Design the driver's chassis, which also cools it: 33 W, 40 °C air, 90 °C limit. Datum: lower left front corner; x right, y back, z up.

Inner face x=59.5; fixings at (y,z):
- M3: board posts (23.25,49) (23.25,127) (106,8) (106,100) (31.55,176) (124,176); inverter, 22x44, (64.75,12.35) (64.75,51.65); thermistor (89.65,45).
- M4: rectifier, 25x35, (64.75,85), its body centred 3.2 further forward, at y=61.55; earths (23.25,39) and, from outside, (114,18).

Outer side:
- Braking resistor, 30 wide: M3 (114,35) (114,125); 16 mm plug hole (114,142).
- Fan, 60x60x10, centred (64.75,60), M3 at 50 pitch; 8 mm lead hole (102,23).

Sheet cover: M3 at x=60, y=12 and 133, into both ends, z=1.2 and 183.8; its face ends at y=1.2. Rear plate: M4 at x=70, y=140, z=20, 92.5, 165. A display reaches x=58 at y 2-9, z 157-171.

Room ends at x=85. 3,000 yearly.

Fins, wall and screw ribs all run upright, so one 6063 extrusion gives them together, and warm air rises along the fins. It is sawn to 182.6 mm, then milled and tapped.

The wall is 4 mm thick, enough for through-tapped M3 and M4. Twelve fins stand 15.5 mm deep at 8.3 mm pitch. Six pitches make 49.8 mm, so the fan's 50 mm screw pattern falls between fins, as do the fixings behind them.

Still air would leave this sink above 90 °C, so the fan is sunk in a pocket across eight fins. Stubs of 5 mm stay under it, and its air leaves up and down the channels. The fins end at y=95, which leaves the resistor a flat bay.

Inverter and rectifier get milled seats 0.3 mm deep, since the extruded face isn't flat enough for thin paste. Two inner ribs take the cover's screws; the front one is milled back beside the display, 0.8 mm clear. A rear foot takes the plate.

The model, in FreeCAD:

```python
"""Heat sink."""

import math
import FreeCAD as App
import Part
from FreeCAD import Vector

LEAD_HOLE = 8
PITCH = {2.5: 0.45, 3: 0.5, 4: 0.7, 5: 0.8, 6: 1}
CASE_W = 79
CASE_H = 185
CASE_D = 140
SHEET = 1.2
HOOD_W = 63.5
FAN_PITCH = 50
HOOD_SCREW_X, HOOD_SCREW_Y = 60, (12, 133)
SINK_X, SINK_BOSS, SINK_FOOT, FIN_T, FIN_TIP, FIN_PITCH, FINS = 59.5, 6.4, 6, 2.6, 1.8, 8.3, 12
FRONT_FIN = 2.2  # parallel, since the cover's face lies against it
FIN_GAPS = [SHEET + (FIN_T + FIN_PITCH) / 2 + k * FIN_PITCH for k in range(FINS - 1)]
PLATE_SCREWS = [(70, 20), (70, 92.5), (70, 165)]
DIGIT_AT = (35.5, 163.8)
LOW_POSTS, TOP_POSTS = [(FIN_GAPS[2], 49), (FIN_GAPS[2], 127), (106, 8), (106, 100)], [(FIN_GAPS[3], 176), (124, 176)]  # y, z
MODULE_AT = (FIN_GAPS[7], 32)
MODULE_SCREWS = 39.3
MODULE_SEAT = (30, 52, 0.3)
SEAT_R = 6
BRIDGE_AT = (FIN_GAPS[7], 85)
BRIDGE_OFFSET = 3.2
BRIDGE_SEAT = (33, 43)
RESISTOR_AT = (114, 80)
RESISTOR_SCREWS = 90
RESISTOR_HOLE = (114, 142)
PLUG_HOLE = 16
SENSOR_AT = (FIN_GAPS[10], 45)
SINK_FAN = (FIN_GAPS[7], 60)
FAN_W = 60
FAN_STUB = 5
FAN_PLAY = 0.4
FAN_LEAD_HOLE = (102, 23)
BUSH_AT = (FIN_GAPS[2], 39)


def outline(points, z=0):
    """A face through points (x, y, corner radius) at height z."""
    corners = [Vector(x, y, z) for x, y, _ in points]
    arcs = []
    for k, corner in enumerate(corners):
        radius = points[k][2]
        back = (corners[k - 1] - corner).normalize()
        ahead = (corners[(k + 1) % len(corners)] - corner).normalize()
        half = back.getAngle(ahead) / 2
        reach = radius / math.tan(half)
        middle = (back + ahead).normalize() * (radius / math.sin(half) - radius)
        arcs.append((corner + back * reach, corner + middle, corner + ahead * reach))
    edges = []
    for k, arc in enumerate(arcs):
        edges.append(Part.Arc(*arc).toShape())
        edges.append(Part.LineSegment(arc[2], arcs[(k + 1) % len(arcs)][0]).toShape())
    return Part.Face(Part.Wire(edges))


SINK_THREAD = 8


def drilled_depth(d, thread, run_out=2):
    """To the tip of the tap drill; the run-out is in pitches."""
    return round(thread + run_out * PITCH[d] + 0.3 * (d - PITCH[d]), 1)


def tapped(d, thread, at, into, run_out=2):
    """A blind tapped hole from a point along a direction."""
    core, tip = (d - PITCH[d]) / 2, drilled_depth(d, thread, run_out)
    shoulder = tip - 0.6 * core
    return Part.makeCylinder(d / 2, thread, at, into).multiFuse([
        Part.makeCylinder(core, shoulder - thread, at + into * thread, into),
        Part.makeCone(core, 0, 0.6 * core, at + into * shoulder, into),
    ])


SINK_L = CASE_H - 2 * SHEET
MAINS_EARTH = (114, 18)  # the supply's earth wire has a screw of its own, on bare metal
SINK_RELIEF = {3: 4.4, 4: 5.6}  # countersinks that clear the flush heads
DISPLAY_RELIEF = (16, 0.7)  # the front rib is milled down beside the display: how wide, and what is left
MODULE_HOLES = [(MODULE_AT[0], MODULE_AT[1] + side * MODULE_SCREWS / 2) for side in (-1, 1)]
RESISTOR_HOLES = [(RESISTOR_AT[0], RESISTOR_AT[1] + side * RESISTOR_SCREWS / 2) for side in (-1, 1)]
FAN_SCREWS = [(SINK_FAN[0] + y * FAN_PITCH / 2, SINK_FAN[1] + z * FAN_PITCH / 2) for y in (-1, 1) for z in (-1, 1)]
SINK_TAPS = LOW_POSTS + TOP_POSTS + MODULE_HOLES + RESISTOR_HOLES + [SENSOR_AT] + FAN_SCREWS
HEAVY_TAPS = [MAINS_EARTH, BUSH_AT, BRIDGE_AT]
SINK_SEATS = {"module": (MODULE_AT, MODULE_SEAT[:2]), "bridge": ((BRIDGE_AT[0] - BRIDGE_OFFSET, BRIDGE_AT[1]), BRIDGE_SEAT)}


def sink_profile():
    """A wall with tapered fins, a foot for the rear plate and two ribs for the cover's screws."""
    taper, boss = (FIN_T - FIN_TIP) / 2, HOOD_SCREW_X - SINK_BOSS / 2
    points = [(SINK_X, SHEET, 0.5), (CASE_W, SHEET, 0.5), (CASE_W, SHEET + FRONT_FIN, 0.5), (HOOD_W, SHEET + FRONT_FIN, 1.5)]
    for k in range(1, FINS):
        y = SHEET + k * FIN_PITCH
        points += [(HOOD_W, y, 1.5), (CASE_W, y + taper, 0.5), (CASE_W, y + FIN_T - taper, 0.5), (HOOD_W, y + FIN_T, 1.5)]
    front, rear = (y - SINK_BOSS / 2 for y in HOOD_SCREW_Y)
    return points + [(HOOD_W, CASE_D - SINK_FOOT, 1.5), (CASE_W, CASE_D - SINK_FOOT, 0.5), (CASE_W, CASE_D, 0.5), (boss, CASE_D, 0.5), (boss, rear, 1.5), (SINK_X, rear, 0.5),
                     (SINK_X, front + SINK_BOSS, 0.5), (boss, front + SINK_BOSS, 1.5), (boss, front, 1.5), (SINK_X, front, 0.5)]


sink = outline(sink_profile(), SHEET).extrude(Vector(0, 0, SINK_L))

holes = [(at, 3) for at in SINK_TAPS] + [(RESISTOR_HOLE, PLUG_HOLE), (FAN_LEAD_HOLE, LEAD_HOLE)] + [(at, 4) for at in HEAVY_TAPS]
sink = sink.cut([Part.makeCylinder(d / 2, HOOD_W - SINK_X + 2, Vector(SINK_X, y, z), Vector(1, 0, 0)) for (y, z), d in holes])

for (y, z), (width, height) in SINK_SEATS.values():
    seat = Part.makeBox(MODULE_SEAT[2], width, height, Vector(SINK_X, y - width / 2, z - height / 2))
    seat = seat.makeFillet(SEAT_R, [e for e in seat.Edges if e.BoundBox.XLength > MODULE_SEAT[2] / 2])
    sink = sink.cut(seat)

# the fan's pocket; its air leaves up and down the channels
width, height = FAN_W + FIN_PITCH, FAN_W + 2 * FAN_PLAY
sink = sink.cut(Part.makeBox(CASE_W - HOOD_W, width, height,
                             Vector(HOOD_W + FAN_STUB, SINK_FAN[0] - width / 2, SINK_FAN[1] - height / 2)))

sink = sink.cut(Part.makeBox(SINK_BOSS, 2 * SINK_BOSS, DISPLAY_RELIEF[0],
                             Vector(SINK_X - DISPLAY_RELIEF[1] - SINK_BOSS, HOOD_SCREW_Y[0] - SINK_BOSS, DIGIT_AT[1] - DISPLAY_RELIEF[0] / 2)))

for y in HOOD_SCREW_Y:
    for z, turn in ((SHEET, 1), (CASE_H - SHEET, -1)):
        at, into = Vector(HOOD_SCREW_X, y, z), Vector(0, 0, turn)
        sink = sink.cut(tapped(3, SINK_THREAD, at, into))
        sink = sink.cut(Part.makeCone(SINK_RELIEF[3] / 2, 0, SINK_RELIEF[3] / 2, at, into))

for x, z in PLATE_SCREWS:
    at, into = Vector(x, CASE_D, z), Vector(0, -1, 0)
    sink = sink.cut(Part.makeCylinder(4 / 2, SINK_FOOT + 1, at, into))
    sink = sink.cut(Part.makeCone(SINK_RELIEF[4] / 2, 0, SINK_RELIEF[4] / 2, at, into))

result = sink
Part.show(result)
```
